- Function: close the top and the open left side of a control box, and shade its front panel from spatter and knocks.
- Datum: the box body's lower front corner on the open side. The body is 102 mm wide, 300 long and 200 high.
- Top screws, tapping 3.5 mm: 92 mm in from the open side, 30 and 270 mm back.
- Side screws, the same size: 9 and 291 mm back, 17 and 185 mm up.
- An M4 earth stud goes through the side, 253 mm back and 21 mm up.
- The panel carries a 1 mm plate in front of the body, with switches that must stay easy to reach.
- Mains parts inside give off heat. Air must pass, but fingers and falling spatter must not.
- It comes off for service.
- 1,000 a year.

Top and side are two flat faces at a right angle, so one sheet with one fold makes both. It is 1 mm DC01. A turret punch cuts the holes and forms the louvres on the same blank, and the yearly number does not justify a press tool for the whole outline.

The sheet runs 20 mm past the front panel at the top, as a hood. Its side edge slants back until it stands only 1 mm proud at the bottom, level with the panel's plate. The lower controls stay open to the hand.

Ten louvres, each 70 x 12 mm and 5 mm high, let warm air out through the side. They open downwards, so falling spatter runs off. The gap under each is 4 mm, too small for a finger.

The 4 mm screw holes give the 3.5 mm screws some play across the fold. A 4.5 mm hole takes the earth stud.

The model, in CadQuery:

```python
"""Box cover. Top and left side in one, standing out in front as a hood.

x runs to the right, y back and z up, from the whole machine's origin:
the brief's datum, the body's lower front corner on the open side, is at (-323.6, -48, 65).
"""

import cadquery as cq

THREAD = {3: (0.5, 2.5, 3.4), 4: (0.7, 3.3, 4.5), 5: (0.8, 4.2, 5.5), 6: (1, 5, 6.6), 8: (1.25, 6.8, 9)}
CLEAR = {d: sizes[2] for d, sizes in THREAD.items()}
WASHER = {5: (5.3, 10, 1), 6: (6.4, 12, 1.6), 8: (8.4, 16, 1.6)}  # ISO 7089: bore, outside, thickness
PLATE_X = 176
PLATE_T = 4
PLATE_OUT = PLATE_X + PLATE_T
STANDOFF_L = 40
BOX_W = 102
BOX_FRONT = -48
BOX_REAR = 252
BOX_BOTTOM = 65
BOX_TOP = 265
BOX_RIGHT = -PLATE_OUT - STANDOFF_L - WASHER[6][2]
BOX_LEFT = BOX_RIGHT - BOX_W
HOOD = 20
HOOD_T = 1
HOOD_R = 1
TOP_SCREWS = [(BOX_RIGHT - 10, y) for y in (-18, 222)]
SIDE_SCREWS = [(y, z) for y in (BOX_FRONT + 9, BOX_REAR - 9) for z in (82, 250)]
COVER_HOLE = 4
LOUVRE = (70, 12, 5)  # length, width, height
LOUVRES = [(y, z) for y in (55, 155) for z in range(115, 216, 25)]
LEGEND_T = 1
COVER_EARTH = (205, 86)

HOOD_BEND = HOOD_T + HOOD_R


def louvre():
    """The hood of a louvre over z = 0, open toward -y."""
    length, width, height = LOUVRE
    wedge = (
        cq.Workplane("YZ")
        .polyline([(-width / 2, 0), (width / 2, 0), (-width / 2, height)])
        .close()
        .extrude(length / 2, both=True)
    )
    ends = (
        cq.Workplane("XZ")
        .polyline([
            (-length / 2, 0),
            (length / 2, 0),
            (length / 2 - height, height),
            (-length / 2 + height, height),
        ])
        .close()
        .extrude(width, both=True)
    )
    return wedge.intersect(ends)


left, top, hood = BOX_LEFT - HOOD_T, BOX_TOP + HOOD_T, BOX_FRONT - HOOD

cover = (
    cq.Workplane("XZ", origin=(0, hood, 0))
    .moveTo(BOX_RIGHT, top)
    .lineTo(left + HOOD_BEND, top)
    .tangentArcPoint((left, top - HOOD_BEND), relative=False)
    .lineTo(left, BOX_BOTTOM)
    .lineTo(BOX_LEFT, BOX_BOTTOM)
    .lineTo(BOX_LEFT, top - HOOD_BEND)
    .tangentArcPoint((left + HOOD_BEND, BOX_TOP), relative=False)
    .lineTo(BOX_RIGHT, BOX_TOP)
    .close()
    .extrude(-(BOX_REAR - hood))
)
cover = cover.cut(
    cq.Workplane("YZ", origin=(left, 0, 0))
    .polyline([(hood, top - HOOD_BEND), (hood, BOX_BOTTOM), (BOX_FRONT - LEGEND_T, BOX_BOTTOM)])
    .close()
    .pushPoints(SIDE_SCREWS)
    .circle(COVER_HOLE / 2)
    .pushPoints([COVER_EARTH])
    .circle(CLEAR[4] / 2)
    .extrude(HOOD_T)
)
cover = cover.cut(
    cq.Workplane("XY", origin=(0, 0, BOX_TOP))
    .pushPoints(TOP_SCREWS)
    .circle(COVER_HOLE / 2)
    .extrude(HOOD_T)
)
for y, z in LOUVRES:
    side = cq.Plane(origin=(left, y, z), xDir=(0, -1, 0), normal=(-1, 0, 0))
    outside = cq.Workplane(obj=louvre().val().moved(side.location))
    cover = cover.union(outside).cut(outside.translate((HOOD_T, 0, 0)))

result = cover
```
